Behind an overhead beam, each bay needs a tray for a 16 mm trunk cable, smaller leads and, in all bays but the last, one distribution box. From the column's axis (x) and the beam's rear lower edge, the tray hangs on M6 screws at x −235 and −1115 mm, 22 mm above that edge; the box, 100 long, 84 wide and 102 high, has its underside 71 mm below that edge and its middle at x −135 and 66 mm behind the beam and is held from below by two M5 screws 70 mm apart. The column's cap juts 20 mm behind the beam as far as x −200, between 20 and 32 mm below the edge; leads need the space beyond x −1200 and the column side of x −30; the load is a few kilograms and seventy trays are needed a year.

A long, light carrier with one constant section suits folded sheet. It is cut by laser from 2 mm DC01, bent twice on the brake and powder-coated.

The tray is 1100 mm long, from x −40 to −1140. Its floor is 115 mm wide, which takes the 84 mm box behind the column's cap. The beam-side wall is 106 mm high so that it reaches the M6 screws; the outer lip needs only 72 mm to keep the cables in.

The cap would cut into the beam-side wall. That wall and a 22 mm strip of floor are therefore left out over the last 170 mm, which clears the cap by 2 mm behind and 10 mm at its end.

Slots 40 mm long run through both bends every 100 mm, so over most of the tray's length a cable tie can go down through one slot, under the 75 mm of floor between and up through the slot opposite. The cut edges are broken by 0.3 mm, because cables are pulled across them.

The model, in CadQuery:

```python
"""Cable tray. Its origin lies at the brief's x -40, on the beam's rear face and 73 mm below the beam's lower edge; y points away from the beam, z up."""

import cadquery as cq

CLEAR = {3: 3.2, 4: 4.5, 5: 5.5, 6: 6.6, 8: 9, 10: 11, 12: 13.5, 16: 17.5, 20: 22}  # ISO 273
EDGE_BREAK = 0.3  # brushed onto the cut edges, which hands and cables meet


def row(count, pitch, middle=0):
    """Evenly spaced places about a middle."""
    return [middle + (k - (count - 1) / 2) * pitch for k in range(count)]


def grid(xs, ys):
    return [(x, y) for x in xs for y in ys]


def shifted(points, x, y):
    return [(x + u, y + v) for u, v in points]


SKIN_T = 2
TRAY_L = 1100
TRAY_W = 115
TRAY_WALL = 106
TRAY_LIP = 72
TRAY_OPEN = 170
TRAY_SCREW_Z, TRAY_SLOT, TRAY_SLOT_H, TRAY_SLOT_PITCH = 95, 40, 16, 100
TRAY_SCREWS = (25 - TRAY_L, -TRAY_OPEN - 25)
LANE_BOX_AT = (-95, 66)
LANE_BOX_SCREWS = grid(row(2, 70), [0])


def is_cut_edge(edge):
    """The outline and the openings on both faces of the sheet; round holes stay as they are cut."""
    if edge.IsClosed() or round(edge.Length(), 2) == SKIN_T:
        return False
    middle = edge.Center()
    along_tray = edge.BoundingBox().xlen > 1
    reach = 2 * SKIN_T + 0.1
    at_bend = middle.z < reach and min(middle.y, TRAY_W - middle.y) < reach
    return not (along_tray and at_bend)  # the bends run smoothly into the flats


# folded sheet
part = (
    cq.Workplane("YZ")
    .polyline([
        (0, TRAY_WALL),
        (0, 0),
        (TRAY_W, 0),
        (TRAY_W, TRAY_LIP),
        (TRAY_W - SKIN_T, TRAY_LIP),
        (TRAY_W - SKIN_T, SKIN_T),
        (SKIN_T, SKIN_T),
        (SKIN_T, TRAY_WALL),
    ])
    .close()
    .extrude(-TRAY_L)
    .edges("|X").edges(">>Z[1]").fillet(SKIN_T)
    .edges("|X").edges("<Z").fillet(2 * SKIN_T)
)

# clears the column's cap
part = part.cut(
    cq.Workplane("XY").box(TRAY_OPEN, 22, TRAY_WALL, centered=False).translate((-TRAY_OPEN, 0, 0))
)

# tie slots, right through the bends
slot_xs = range(-TRAY_OPEN - TRAY_SLOT_PITCH // 2, TRAY_SLOT - TRAY_L, -TRAY_SLOT_PITCH)
part = part.cut(
    cq.Workplane("XY")
    .pushPoints(grid(slot_xs, (0, TRAY_W)))
    .rect(TRAY_SLOT, TRAY_SLOT)
    .extrude(TRAY_SLOT_H)
)

# screw holes in the wall and the floor
part = part.cut(
    cq.Workplane("XZ")
    .pushPoints(grid(TRAY_SCREWS, [TRAY_SCREW_Z]))
    .circle(CLEAR[6] / 2)
    .extrude(-SKIN_T)
)
part = part.cut(
    cq.Workplane("XY")
    .pushPoints(shifted(LANE_BOX_SCREWS, *LANE_BOX_AT))
    .circle(CLEAR[5] / 2)
    .extrude(SKIN_T)
)

result = part.edges().filter(is_cut_edge).chamfer(EDGE_BREAK)
```
